- One side of a prosthetic hand's frame, and the only support of its thumb.
- Datum: wrist face, on the hand's centre line; "forward" is toward the fingertips.
- Wrist lug: 12 mm wide, M3 screw 4.2 mm forward. The part may start 0.5 mm forward, where it can butt on the wrist's flat face.
- Cord drum's axle: 2.95 mm end, 23.5 mm forward, on the centre line; up to 220 N.
- Finger post: 5 mm, M3 screw, 57 mm forward and 17 mm to the fingers' side.
- Thumb pivot: 6 mm, M3 screw, 52 mm forward and 23 mm to the other side; up to 400 N.
- Hand load: 50 N, 70 mm forward, in any direction. A second plate shares it, but this one should survive alone.
- Sweat and knocks. 1,000 a year.

Four points in one plane have to be tied together, so I cut a flat Y from 3 mm 7075 aluminium by laser. The holes are then drilled, and the axle's 3 mm hole is reamed. It is tumbled and anodised, since it is touched every day.

The stem at the wrist is 16 mm wide. At its screw, 50 N has a lever of 66 mm and gives 3.3 N m. Edgewise that is about 26 MPa. Flatwise, with the 3.2 mm hole taken off, it is about 170 MPa, still well within 7075, so the plate's section would survive the load alone.

One screw alone would let the plate swing edgewise, so its square end butts on the wrist's face. From screw to corner is 7.5 mm, so 3.3 N m puts about 440 N of shear on the screw. Flatwise the plate pries over its end, 3.7 mm behind the screw, and pulls on it with about 940 N. An M3 stainless screw of class 70 yields at about 2.2 kN in tension and 1.3 kN in shear, so it holds too.

From the stem the outline spreads to the two pivots. The thumb's end is rounded to 5 mm radius about its screw, the post's to 4.3 mm. Radii of 28 to 35 mm join the branches, so the edge has no sharp inner corner.

The model, in build123d:

```python
"""Thumb plate. The origin is on the wrist face and the hand's centre line; forward is -X, and the fingers' side is -Y."""

import math
from build123d import *

SCREW_HOLE = 3.2                       # for M3
BASE_FACE = -0.5
LUG_SCREW = (-4.2, 13)
PLATE_T = 3
FINGER_AT, THUMB_AT, DRUM_AT = (-57, -17), (-52, 23), (-23.5, 0)
STEM_HALF = 8
AXLE_END = 3


def polar(r, angle):
    return r * math.cos(math.radians(angle)), r * math.sin(math.radians(angle))


def plus(a, b):
    return a[0] + b[0], a[1] + b[1]


def heading(a, b):
    return math.degrees(math.atan2(b[1] - a[1], b[0] - a[0]))


def outline(*corners):
    """A counter-clockwise outline. (x, y, r) is a corner rounded to r; ((x, y), r) is an eye of radius r about that point."""
    eyes = [c if len(c) == 2 else (c[:2], 0) for c in corners]
    runs = []
    for (a, ra), (b, rb) in zip(eyes, eyes[1:] + eyes[:1]):
        out = heading(a, b) - math.degrees(math.asin((rb - ra) / math.dist(a, b))) - 90
        runs.append((plus(a, polar(ra, out)), plus(b, polar(rb, out)), out))
    with BuildSketch() as sketch:
        with BuildLine():
            for (centre, r), before, after in zip(eyes, runs[-1:] + runs, runs):
                if r:
                    CenterArc(centre, r, before[2], (after[2] - before[2]) % 360)
                Line(after[0], after[1])
        make_face()
        for x, y, r in (c for c in corners if len(c) == 3 and c[2]):
            fillet(sketch.vertices().sort_by_distance((x, y, 0))[0], r)
    return sketch.sketch


STEM_SCREW = (LUG_SCREW[0], 0)

with BuildPart() as plate:
    extrude(outline((BASE_FACE, -STEM_HALF, 0.5), (BASE_FACE, STEM_HALF, 0.5), (-24, 9.5, 35), (THUMB_AT, 5), (-53, 2, 28), (FINGER_AT, 4.3), (-38, -STEM_HALF, 30)), PLATE_T)
    with Locations(FINGER_AT, THUMB_AT, STEM_SCREW):
        Hole(SCREW_HOLE / 2)
    with Locations(DRUM_AT):
        Hole(AXLE_END / 2)

result = plate.part
```
